- A shrink-wrapped lithium pack is strapped down into a plastic channel. This part lies between the two.
- It must stop the pack from creeping along the open-ended channel, and keep it off four brass inserts that end flush with the channel's floor.
- Datum: the floor's middle, x across, y along the pack.
- Floor: flat over 84 mm in x and about 44 mm in y.
- Pack: 86 mm wide with 7 mm edge radii, so its underside is flat over 72 mm.
- Two screws below the floor, at x ±12, y -16.5, are reached from above through 6.2 mm holes.
- Load: 28 N from the pack, plus 100 N from the strap.
- It stays in place when the pack is lifted out. Outdoors, 0 to 40 °C.
- 4,000 a year.

Grip and a soft bed both point to rubber, and EPDM stands weather. A flat shape needs no mould, so it is cut from self-adhesive sheet on a steel-rule die. The adhesive keeps it in the channel when the pack comes out.

One millimetre is enough: 128 N over some 3,000 mm² is only 0.04 MPa, so the pack stays clear of the inserts. A thicker sheet would only raise the pack.

It is 72 mm wide, the flat part of the pack's underside, since rubber beyond that would touch nothing. At 43 mm it stays just inside the floor's length. The corners are rounded to 3 mm, so that they don't lift.

Two 6.2 mm holes repeat those in the floor and let the screws and their key pass. The inserts need no holes, because the sheet is there to cover them.

CAD program (FreeCAD, mm):

```python
"""Cradle liner. It grips the pack and keeps it off the inserts; its holes pass the two screws below the channel's floor."""

import FreeCAD as App
import Part
from FreeCAD import Vector

MID_POST = (12, 36)
CRADLE_Y = 52.5
HEAD_CLEAR = 6.2
LINER_W, LINER_L, LINER_T = 72, 43, 1
PAD_R = 3


def pair(x, y):
    return [(x, y), (-x, y)]


liner = Part.makeBox(LINER_W, LINER_L, LINER_T, Vector(-LINER_W / 2, -LINER_L / 2, 0))
corners = [e for e in liner.Edges if abs(e.CenterOfMass.z - LINER_T / 2) < 1e-6]
liner = liner.makeFillet(PAD_R, corners)

for x, y in pair(MID_POST[0], MID_POST[1] - CRADLE_Y):
    liner = liner.cut(Part.makeCylinder(HEAD_CLEAR / 2, LINER_T + 2, Vector(x, y, -1)))

result = liner
Part.show(result)
```
